- Sits on an end face of a motor's stator core and keeps the coil ends off the steel, at 460 V and about 130 °C.
- Datum: core face and axis.
- Core: twelve teeth at 30° pitch, 6 mm wide, straight from R 22 to R 35; bore 39.5 mm, kept free for the rotor.
- Slot linings, 0.5 mm thick, stand 2.5 mm out of the face on both sides of every tooth.
- Each tooth gets 45 turns of 0.71 mm wire between R 22.5 and R 34.4, wound under tension; the winding is 1.4 mm thick at its inner end and 4.6 mm at its outer end.
- Locating holes in the core: 2.2 mm, at R 37, at 90, 210 and 330°. A circuit board with the same holes rests 12.5 mm above the face at one end of the motor.
- The housing around it has a 78.6 mm bore at that end and 80 mm at the other; resin must flow through to it.
- 8,000 a year, two per motor.

Twelve identical saddles, a wall and pegs in one piece mean moulding, and at winding temperature glass-filled PPS stays stiff. All of it draws along the axis from a parting at the core face.

A saddle 5.9 mm wide lies on each tooth between the two linings. It is 4 mm high, 1.5 mm above the linings, and its top edges have a 1.5 mm radius, so the wire bends round plastic and never over the steel's edge. At its inner end a cheek 7 mm high stands 1.6 mm above the coil and keeps turns out of the rotor's bore.

The outer wall covers the core behind the teeth and carries the board at 12.5 mm. It is 76.6 mm across, which leaves at least 1 mm for resin against the housing, and twelve openings 6 mm wide let the resin through. Three 1.9 mm pegs on each side find the core's holes and the board's, so one moulding serves both ends.

The model, in CadQuery:

```python
"""End insulator."""

import math
import cadquery as cq

TEETH = 12
TOOTH_W = 6
TOOTH_NECK = 22
TOOTH_ROOT = 35
PITCH = 360 / TEETH
PEG_R = 37
PEG_D = 1.9
PEG_L = 2.4
PEGS = (90, 210, 330)
LINER_OUT = 2.5
SLOT_PLAY = 0.05
INSULATOR_D, INSULATOR_H, INSULATOR_WALL, GATE_W, GATE_FROM = 76.6, 12.5, TOOTH_ROOT + 0.1, 6, 3
SADDLE_R, CHEEK_T, CHEEK_H, CHEEK_GAP = 1.5, 1.3, 7, 0.3
SADDLE_H = LINER_OUT + SADDLE_R
COIL_FROM = 22.5


def polar(radius, angle):
    return radius * math.cos(math.radians(angle)), radius * math.sin(math.radians(angle))


def lean(depth, degrees):
    """What a drafted diameter gains over a depth."""
    return 2 * depth * math.tan(math.radians(degrees))


def make_end_insulator():
    half = TOOTH_W / 2 - SLOT_PLAY

    # it stands between two liners, and the coil is wound over it; the cheek keeps the wire out of the bore
    cheek = (
        cq.Workplane("XY", origin=(COIL_FROM - CHEEK_GAP - CHEEK_T / 2, 0, 0))
        .placeSketch(cq.Sketch().rect(CHEEK_T, 2 * half - 0.1).vertices().fillet(0.4))
        .extrude(CHEEK_H, taper=1)
    )
    saddle = (
        cq.Workplane("XY", origin=(TOOTH_NECK, 0, 0))
        .box(INSULATOR_WALL + 0.6 - TOOTH_NECK, 2 * half, SADDLE_H, centered=(False, True, False))
        .edges("|X and >Z")
        .fillet(SADDLE_R)
        .union(cheek)
    )

    # lets the resin through to the housing
    gate = (
        cq.Workplane("YZ", origin=(INSULATOR_WALL - 1, 0, 0))
        .polyline([
            (-GATE_W / 2, GATE_FROM),
            (GATE_W / 2, GATE_FROM),
            (GATE_W / 2 + 0.3, INSULATOR_H + 1),
            (-GATE_W / 2 - 0.3, INSULATOR_H + 1),
        ])
        .close()
        .extrude(6)
        .edges("|X and <Z")
        .fillet(1)
    )

    # its wall covers the yoke up to the liners
    across_corners = 2 / math.cos(math.radians(PITCH / 2))
    bore = (
        cq.Workplane("XY")
        .polygon(TEETH, INSULATOR_WALL * across_corners)
        .workplane(offset=INSULATOR_H)
        .polygon(TEETH, (INSULATOR_WALL + lean(INSULATOR_H, 1) / 2) * across_corners)
        .loft(ruled=True)
        .rotate((0, 0, 0), (0, 0, 1), PITCH / 2)
    )
    insulator = (
        cq.Workplane("XZ")
        .polyline([(0, 0), (INSULATOR_D / 2, 0), (INSULATOR_D / 2 - 0.2, INSULATOR_H), (0, INSULATOR_H)])
        .close()
        .revolve(360, (0, 0, 0), (0, 1, 0))
        .cut(bore)
    )
    for i in range(TEETH):
        insulator = insulator.cut(gate.rotate((0, 0, 0), (0, 0, 1), (i + 0.5) * PITCH))
    for i in range(TEETH):
        insulator = insulator.union(saddle.rotate((0, 0, 0), (0, 0, 1), i * PITCH))

    # the pegs stand out of both ends of the wall
    pegs = (
        cq.Workplane("XY", origin=(0, 0, -PEG_L))
        .pushPoints([polar(PEG_R, angle) for angle in PEGS])
        .circle(PEG_D / 2)
        .extrude(INSULATOR_H + 2 * PEG_L)
    )
    return insulator.union(pegs)


result = make_end_insulator()
```
